Cover for the drives in a robot's outer arm; 1,000 a year. It must lift straight off for service with the cable conduit still connected.

Datum: elbow axis; x toward the tool shaft, z up from the frame's elbow face, in mm.
- Frame: x from -48 to 320, 128 wide, round nose; deck at z = 48 with M4 threads at (-5, ±46) and (232, ±40.5).
- Metal panel: top at z = 179.9, M4 nuts at (38, ±38) and (108, ±35); its leg runs down the rear, with nuts at y = ±8.5, z = 61.
- Panel pillars' screw heads: (20, ±42).
- The panel's sockets, air unions, lamp and button stand up through the roof, from x = 29 to 122 and within y = ±30.
- Conduit elbow at (4, 0): sweeps a 31 radius.
- Shaft at x = 275, with a 40 collar that stays on; the head of its clamp screw sweeps 42.6.
- Motors reach z = 98 at (0, 0), 173 at (57, 29) and 154 at (154, -6).
- A hose standoff, 8 across flats, leaves the nose at z = 8, 10° toward +y.
- One M4 hose saddle on top, at (192, -27).
- Indoors; light knocks.

Since the cover lifts straight up, every wall can lean the same way, and then the mould needs no slides. That keeps the tool affordable at 1,000 a year. PC-ABS is tough enough for knocks at a 2.5 mm wall.

The skirt has 1.5° of draft and the upper walls lean 4.5°. Four upright channels bring the screws down to a 3 mm floor on the deck; the roof rests on the metal panel at z = 179.9. From there a hood slopes at 24° to the nose, where a hole of about 44 mm passes over the shaft's collar.

The roof's opening has a 32 mm radius round the conduit's elbow, so the cover passes over it. The rear is open for the panel's leg and narrows to a 2 mm slit in the skirt, thinned behind at 3° so that the mould's halves shut on a slope. An 11 mm notch, open downward, lifts off the standoff.

The two rear holes and the saddle's hole do not face the mould's opening, so they are drilled in a jig.

CAD program (FreeCAD, mm):

```python
"""Arm cover."""

import math
import FreeCAD as App
import Part
from FreeCAD import Vector


def polar(radius, angle, about=(0, 0)):
    return (about[0] + radius * math.cos(math.radians(angle)), about[1] + radius * math.sin(math.radians(angle)))


def both_sides(*points):
    """The points and their mirror images across the XZ plane."""
    return [(x, side * y) for x, y in points for side in (1, -1)]


def mirrored(*points):
    """A closed outline from its half on the +y side."""
    return [*points, *[(x, -y) for x, y in reversed(points)]]


def rise(run, angle):
    return run * math.tan(math.radians(angle))


ARM_LENGTH = 275
QUILL_AT = (ARM_LENGTH, 0)
CLEAR = {3: 3.4, 4: 4.5, 5: 5.5, 6: 6.6, 8: 9.0, 10: 11.0}
DRAFT = 1.5
ARM_REAR, ARM_REAR_HALF, ARM_WIDE_X, ARM_HALF, ARM_NOSE_R, ARM_CORNERS = -52, 26, 12, 68, 48, (18, 30)
COVER_WALL, COVER_LOW, COVER_LEDGE, COVER_STEP, COVER_TOP, COVER_LEAN, COVER_EDGE = 2.5, -2, 51, 2.5, 182.4, 4.5, 3
HOOD_X, HOOD_SLOPE, HOOD_LOW, HOOD_R, HOOD_TAPER = 128, 24, 119, 33, 8.4
NOSE_Z, NOSE_EDGE, SHOULDER_X, SHOULDER_SLOPE = 107, 5, 252, 20
CHANNEL_R, COVER_SCREWS = 6.5, both_sides((-5, 46), (232, 40.5))
CHANNEL_WAYS = [124, -124, 86, -86]
GRIP_AT, GRIP_R, GRIP_Z = (171, 53), 11, 126
STRIP_HALF, STRIP_Z, STRIP_TIP_Z, SLIT, STRIP_SCREWS = 12.5, 76, 65, 2, (8.5, 61)
COVER_OPENING = mirrored((-60, STRIP_HALF + 1), (-28, STRIP_HALF + 1), (-10, 30), (122, 30))
ELBOW_ROOM = 32  # the opening's radius round the conduit's elbow
QUILL_HOLE, PILLAR_HOLE, COVER_HOLE = 44, 9, 5
COVER_BLEND = 1.5  # the radius between the cover's roof and its walls, inside
SLIT_RELIEF_W, SLIT_RELIEF_LEAN, SLIT_RELIEF_LEAST = 10, 3, 0.1
DECK = 48
COVER_GAP = 0.8
HOSE_SADDLE_AT = (192, -27)
NOSE_CLIP_WAY, NOSE_CLIP_Z, NOSE_CLIP_NOTCH = 10, 8, 11
PILLARS = both_sides((20, 42))
PANEL_SCREWS = both_sides((38, 38), (108, 35))
ARM_CONDUIT_AT = (4, 0)


def rod(d, low, high, at=(0, 0)):
    return Part.makeCylinder(d / 2, high - low, Vector(*at, low))


def drafted(d, start, end, draft=DRAFT, at=(0, 0)):
    """A round core that has the diameter d at start and narrows toward end."""
    length = abs(end - start)
    return Part.makeCone(d / 2, d / 2 - rise(length, draft), length, Vector(*at, start), Vector(0, 0, end - start))


def prism(plan, start, end, taper=0, inset=0):
    """The plan, from height start to height end, narrowing by the taper."""
    return Part.makeLoft([plan(inset, start), plan(inset + rise(end - start, taper), end)], True, True)


def polygon(points):
    """A face from its corners."""
    return Part.Face(Part.makePolygon([*points, points[0]]))


def rounded(arcs, inset, z):
    """A closed wire of (centre, radius, start, end) arcs, joined by straight lines."""
    edges = []
    for (centre, radius, start, end), (centre2, radius2, start2, _) in zip(arcs, arcs[1:] + arcs[:1]):
        edges.append(Part.makeCircle(radius - inset, Vector(*centre, z), Vector(0, 0, 1), start, end))
        line = Part.LineSegment(Vector(*polar(radius - inset, end, centre), z),
                                Vector(*polar(radius2 - inset, start2, centre2), z))
        edges.append(line.toShape())
    return Part.Wire(edges)


def corner(point, radius, start, end):
    """The arc that rounds a corner between sides that face the start and end angles."""
    reach = radius / math.cos(math.radians((end - start) / 2))
    return polar(-reach, (start + end) / 2, point), radius, start, end


def arm_plan(inset, z):
    """Faceted at the rear, tapering to a round nose."""
    run = ARM_LENGTH - ARM_WIDE_X
    normal = math.degrees(math.atan2(ARM_HALF, -run) - math.acos(ARM_NOSE_R / math.hypot(run, ARM_HALF)))
    side = math.degrees(math.atan2(ARM_WIDE_X - ARM_REAR, ARM_REAR_HALF - ARM_HALF))
    return rounded([
        (QUILL_AT, ARM_NOSE_R, -normal, normal),
        corner((ARM_WIDE_X, ARM_HALF), ARM_CORNERS[1], normal, side),
        corner((ARM_REAR, ARM_REAR_HALF), ARM_CORNERS[0], side, 180),
        corner((ARM_REAR, -ARM_REAR_HALF), ARM_CORNERS[0], 180, 360 - side),
        corner((ARM_WIDE_X, -ARM_HALF), ARM_CORNERS[1], 360 - side, 360 - normal),
    ], inset, z)


def hood_plan(inset, z):
    """A round nose between sides that spread toward the rear."""
    x, y = polar(HOOD_R - inset, 90 - HOOD_TAPER, QUILL_AT)
    half = [(x, y), (2 * ARM_REAR, y + rise(x - 2 * ARM_REAR, HOOD_TAPER))]
    sides = Part.makePolygon([Vector(*p, z) for p in mirrored(*half)])
    nose = Part.makeCircle(HOOD_R - inset, Vector(*QUILL_AT, z), Vector(0, 0, 1), HOOD_TAPER - 90, 90 - HOOD_TAPER)
    return Part.Wire([*sides.Edges, nose])


def below(*profile):
    """All that lies under a side profile of (x, z) corners."""
    outline = [*profile, (profile[-1][0], 0), (profile[0][0], 0)]
    return polygon([Vector(x, -2 * ARM_HALF, z) for x, z in outline]).extrude(Vector(0, 4 * ARM_HALF, 0))


def channel(centre, way, radius, floor):
    """An upright scoop in the cover's wall, open toward way; it widens upward."""
    def plan(inset, z):
        return rounded([(centre, radius, way + 90, way + 270),
                        (polar(20, way, centre), radius, way - 90, way + 90)], inset, z)
    return prism(plan, floor, COVER_TOP + 1, -DRAFT)


def middle(edge):
    return edge.valueAt((edge.FirstParameter + edge.LastParameter) / 2)


UPPER_INSET = rise(COVER_LEDGE - COVER_LOW, DRAFT) + COVER_STEP


def cover_form(wall=0):
    """The cover's outside; with a wall, the room inside it."""
    ledge, top, far = (DECK if wall else COVER_LEDGE), COVER_TOP - wall, ARM_LENGTH + 2 * ARM_NOSE_R
    upper = prism(arm_plan, ledge, top, COVER_LEAN, UPPER_INSET + wall - rise(COVER_LEDGE - ledge, COVER_LEAN))

    knee = HOOD_X - rise(wall, HOOD_SLOPE / 2)
    foot, low = knee + rise(COVER_TOP - HOOD_LOW, 90 - HOOD_SLOPE), HOOD_LOW - wall
    hood = upper.common(prism(hood_plan, DECK, top, COVER_LEAN, wall))
    hood = hood.common(below((2 * ARM_REAR, top), (knee, top), (foot, low), (far, low))).Solids[0]
    roofs = [f for f in hood.Faces if f.normalAt(0, 0).z > 0.8]
    hood = hood.makeFillet(COVER_BLEND if wall else COVER_EDGE, [e for f in roofs for e in f.Edges])

    knee, nose = SHOULDER_X - rise(wall, SHOULDER_SLOPE / 2), NOSE_Z - wall
    shoulders = upper.common(
        below((ARM_HALF, nose + rise(knee - ARM_HALF, SHOULDER_SLOPE)), (knee, nose), (far, nose))).Solids[0]
    roofs = [f for f in shoulders.Faces if f.normalAt(0, 0).z > 0.8]
    shoulders = shoulders.makeFillet(NOSE_EDGE - wall, [
        e for f in roofs for e in f.Edges if abs(e.CenterOfMass.y) > 1 or e.CenterOfMass.x > ARM_LENGTH])

    form = prism(arm_plan, COVER_LOW, ledge, DRAFT, wall)
    form = form.makeFillet(COVER_GAP if wall else COVER_STEP - 0.5,
                           [e for e in form.Edges if e.BoundBox.ZMin > ledge - 0.1])
    form = form.fuse(hood).fuse(shoulders).removeSplitter()
    channels = [channel(centre, way, CHANNEL_R + wall, ledge) for centre, way in zip(COVER_SCREWS, CHANNEL_WAYS)]
    old = Part.Compound([*form.Edges, *[e for c in channels for e in c.Edges]])
    form = form.cut(channels).removeSplitter()
    if wall:  # the upright edges where the channels break through the walls
        upright = [e for e in form.Edges if e.BoundBox.ZLength > COVER_LEDGE / 2]
        form = form.makeFillet(wall / 2, [e for e in upright if old.distToShape(Part.Vertex(middle(e)))[0] > 0.01])
    else:  # the hood's root, round the nose
        ahead = [e for e in form.Edges if middle(e).x > COVER_SCREWS[-1][0] + CHANNEL_R + COVER_WALL]
        form = form.makeFillet(COVER_WALL / 2, [
            e for e in ahead if hood.isInside(middle(e), 0.01, True) and shoulders.isInside(middle(e), 0.01, True)])
    for centre, way in zip(both_sides(GRIP_AT), CHANNEL_WAYS[2:]):
        form = form.cut(channel(centre, way, GRIP_R + wall, GRIP_Z - wall))
    return form


def strip_place(y, z):
    """On the cover's leaning rear wall at height z, looking out of it."""
    x = ARM_REAR + UPPER_INSET + rise(z - COVER_LEDGE, COVER_LEAN)
    return App.Placement(Vector(x, y, z), App.Rotation(Vector(0, 1, 0), COVER_LEAN - 90))


def nose_notch():
    """The cover lifts off the standoff by this notch in its skirt."""
    r, deep = NOSE_CLIP_NOTCH / 2, NOSE_CLIP_Z - COVER_LOW
    low = ARM_NOSE_R - 2 * COVER_WALL
    wide = r + rise(deep, 2 * DRAFT)
    sides = Part.makePolygon([Vector(-r, 0, low), Vector(-wide, -deep, low), Vector(wide, -deep, low), Vector(r, 0, low)])
    arch = Part.Arc(Vector(r, 0, low), Vector(0, r, low), Vector(-r, 0, low)).toShape()
    notch = Part.Face(Part.Wire([*sides.Edges, arch])).extrude(Vector(0, 0, 3 * COVER_WALL))
    # looking out of the nose; x runs level
    turn = App.Rotation(Vector(0, 0, 1), NOSE_CLIP_WAY + 90) * App.Rotation(Vector(1, 0, 0), 90)
    return notch.transformed(App.Placement(Vector(*QUILL_AT, NOSE_CLIP_Z), turn).toMatrix())


def slit_relief():
    """Behind its slit the skirt thins toward the rim, so that the mould's halves shut on a face that leans."""
    w, lean, high = SLIT_RELIEF_W, SLIT_RELIEF_LEAN, DECK - COVER_LOW
    x = ARM_REAR + COVER_WALL - SLIT_RELIEF_LEAST - rise(high, lean) + rise(high, DRAFT)

    def plan(inset, z):
        low, far, half = x + inset, x + w - inset, w / 2 - inset
        return Part.makePolygon([Vector(low, -half, z), Vector(far, -half, z), Vector(far, half, z),
                                 Vector(low, half, z), Vector(low, -half, z)])
    return prism(plan, COVER_LOW, DECK, lean)


SADDLE_PLACE = App.Placement(
    Vector(*HOSE_SADDLE_AT, COVER_TOP - rise(HOSE_SADDLE_AT[0] - HOOD_X, HOOD_SLOPE)),
    App.Rotation(Vector(0, 1, 0), HOOD_SLOPE))


def cover_moulding():
    """The cover lifts over the conduit's elbow, whichever way that is swivelled, and hangs on the conduit; the user panel's strip closes its slit rear."""
    cover = cover_form().cut(cover_form(COVER_WALL))
    cover = cover.cut(slit_relief())

    half = [(COVER_LOW, SLIT / 2), (STRIP_TIP_Z, SLIT / 2 + 0.6), (STRIP_Z, STRIP_HALF), (COVER_TOP + 1, STRIP_HALF + 1)]
    slit = polygon([Vector(2 * ARM_REAR, y, z) for z, y in mirrored(*half)])
    cover = cover.cut(slit.extrude(Vector(-1.5 * ARM_REAR, 0, 0)))

    low = COVER_TOP - COVER_WALL - 0.01
    opening = polygon([Vector(x, y, low) for x, y in COVER_OPENING]).extrude(Vector(0, 0, 2 * COVER_WALL))
    opening = opening.makeFillet(5, [
        e for e in opening.Edges if e.BoundBox.ZLength > COVER_WALL and e.CenterOfMass.x > ARM_REAR])
    cover = cover.cut(opening)
    cover = cover.cut(rod(2 * ELBOW_ROOM, low, low + 2 * COVER_WALL, ARM_CONDUIT_AT))

    cover = cover.cut(drafted(QUILL_HOLE + 1, COVER_TOP - 2 * COVER_LEDGE / 3, DECK + COVER_LEDGE, 1, QUILL_AT))
    cover = cover.cut([rod(COVER_HOLE, DECK, COVER_LEDGE, p) for p in COVER_SCREWS])
    cover = cover.cut([rod(COVER_HOLE, COVER_TOP - COVER_WALL, COVER_TOP, p) for p in PANEL_SCREWS])
    cover = cover.cut([rod(PILLAR_HOLE, COVER_TOP - COVER_WALL, COVER_TOP, p) for p in PILLARS])
    return cover.cut(nose_notch())


y, z = STRIP_SCREWS
cover = cover_moulding()
for side in (1, -1):
    cover = cover.cut(rod(COVER_HOLE, -COVER_WALL - 1, 1).transformed(strip_place(side * y, z).toMatrix()))
cover = cover.cut(rod(CLEAR[4], -COVER_WALL - 1, 1).transformed(SADDLE_PLACE.toMatrix()))

result = cover
Part.show(result)
```
